- Covers the tray side of the upper half of a robot's column. It is in plain sight and is wiped daily.
- Datum: inner face of the column's aluminium bar (80 wide), on its centre line, at the seam with the lower lining. The centre line leans back by 3.8 degrees; widths count from it, heights go straight up, depths go outward.
- Room: height 0 to 326.
- An outer cover, 134 wide, meets it at depth 5.5. Its screw bosses, 6 mm, end at depth 3.5, at heights 13 and 311, 51 each side; 2.9 mm tapping screws come from the tray side.
- A tray bracket's three bosses, 10.3 mm, must press on the bar itself: height 128, at 0 and ±28. The bracket's back stands 2.8 in front of the bar.
- The bar has an M4 thread on its centre line at height 150, behind the bracket. A pocket in the bracket's back, from height 144.5 to 158 and at least 6 deep over the screw's head, makes room for it.
- 1,000 a year.

The lining is a shallow trough, 8 mm deep and 134 mm wide, that lies on the bar and meets the outer cover at its edges. It is injection moulded in PC-ABS, which stands knocks and wiping. The colour is in the plastic, so a scratch does not show another one.

The wall is 2.5 mm, which fits the 2.8 mm behind the bracket. Three holes of 10.8 mm let the bracket's bosses through to the metal. If the lining were clamped between them, it would creep and the tray would work loose. One M4 screw holds the lining to the bar, where the bracket hides its head.

Four wells, 3.5 mm deep, sink the heads of the tapping screws below the face. Their floors meet the outer cover's bosses, so tightening does not bend the wall. The side walls lean outward for the mould. Both ends are open and stop 0.2 mm short of their limits, for an even seam.

CAD program (CadQuery, mm):

```python
"""Left upper lining, drawn in its place in the robot: x forward, y to the left (outward), z up from the floor.
The brief's datum lies at x -2.65, y 220.5, z 614."""

import math
import cadquery as cq

SKIN = 2.5  # wall
SEAM = 0.4
CAP_TOP = 273
COLUMN_X, COLUMN_WIDTH, LEAN = 20, 134, 3.8  # middle at the cap, width, degrees backward
COLUMN_INNER_Y, COLUMN_SPLIT_Y = 218, 226
COLUMN_Z = {"lower": (282, 614), "upper": (614, 940)}
COVER_SCREW_X = 51
COVER_SCREW_Z = {"lower": (316, 601), "upper": (627, 925)}
COVER_WELL = 3.5
TRAY_Z = [276 + 226 * level for level in range(3)]
BRACKET_SCREW_X, BRACKET_SCREW_Z, CLAMP_SCREW_Z = 28, 14, 36
SIDES = (1, -1)  # left, right
CLEAR = {3: 3.4, 4: 4.5, 5: 5.5, 6: 6.6, 8: 9}


def tan(degrees):
    return math.tan(math.radians(degrees))


def mirrored(half):
    """The whole of an outline that is given for x > 0."""
    return half + [(-x, y) for x, y in half[::-1]]


def pegs(places, y0, y1, d0, d1=None):
    """Round bosses or holes from y0 (diameter d0) to y1 (diameter d1)."""
    points = cq.Workplane("XZ", origin=(0, y0, 0)).pushPoints(places)
    if d1 is None:
        return points.circle(d0 / 2).extrude(y0 - y1)
    cone = cq.Solid.makeCone(d0 / 2, d1 / 2, y1 - y0, cq.Vector(0, 0, 0), cq.Vector(0, 0, -1))
    return points.eachpoint(lambda place: cone.moved(place), True)


def column_x(z):
    return COLUMN_X - (z - CAP_TOP) * tan(LEAN)


def leaning(points, radius, z0, z1):
    """A plan outline about the column's middle, its inner corners rounded, drawn up along its lean."""
    sketch = cq.Sketch().polygon(points + points[:1]).vertices("<Y").fillet(radius)
    plan = sketch.reset().faces().val().moved(cq.Location(cq.Vector(column_x(z0), 0, z0)))
    rise = cq.Vector(column_x(z1) - column_x(z0), 0, z1 - z0)
    return cq.Workplane(obj=cq.Solid.extrudeLinear(plan, rise))


def cover_span(part):
    return COLUMN_Z[part][0] + SEAM / 2, COLUMN_Z[part][1] - SEAM / 2


def cover_screws(part):
    return [(column_x(z) + way * COVER_SCREW_X, z) for z in COVER_SCREW_Z[part] for way in SIDES]


def tray_levels(part):
    return [z for z in TRAY_Z if COLUMN_Z[part][0] < z + BRACKET_SCREW_Z < COLUMN_Z[part][1]]


def bracket_screws(z):
    return [(column_x(z + BRACKET_SCREW_Z) + way * BRACKET_SCREW_X, z + BRACKET_SCREW_Z) for way in SIDES]


def fixing_screw(z):
    return (column_x(z + BRACKET_SCREW_Z), z + BRACKET_SCREW_Z)


def clamp_screw(z):
    return (column_x(z + CLAMP_SCREW_Z), z + CLAMP_SCREW_Z)


def inner_cover_body(part, inset=0):
    half = COLUMN_WIDTH / 2 - inset
    points = mirrored([
        (half - 5 + 0.4 * inset, COLUMN_INNER_Y + inset),
        (half - 0.2, COLUMN_SPLIT_Y - 3 + 0.4 * inset),
        (half, COLUMN_SPLIT_Y),
    ])
    return leaning(points, 3.5 - inset, *cover_span(part))


part = "upper"

face, floor = COLUMN_INNER_Y, COLUMN_INNER_Y + COVER_WELL
cover = (
    inner_cover_body(part)
    .cut(inner_cover_body(part, SKIN))
    .union(pegs(cover_screws(part), face + 1, floor + SKIN, 10.5, 10.2))
    .cut(pegs(cover_screws(part), face, floor, 6.6, 6.4))
    .cut(pegs(cover_screws(part), floor, floor + SKIN, 3.2))
)
for z in tray_levels(part):  # behind the brackets
    cover = cover.cut(pegs([*bracket_screws(z), fixing_screw(z)], face, face + SKIN, 10.8))
    cover = cover.cut(pegs([clamp_screw(z)], face, face + SKIN, CLEAR[4]))

result = cover
```
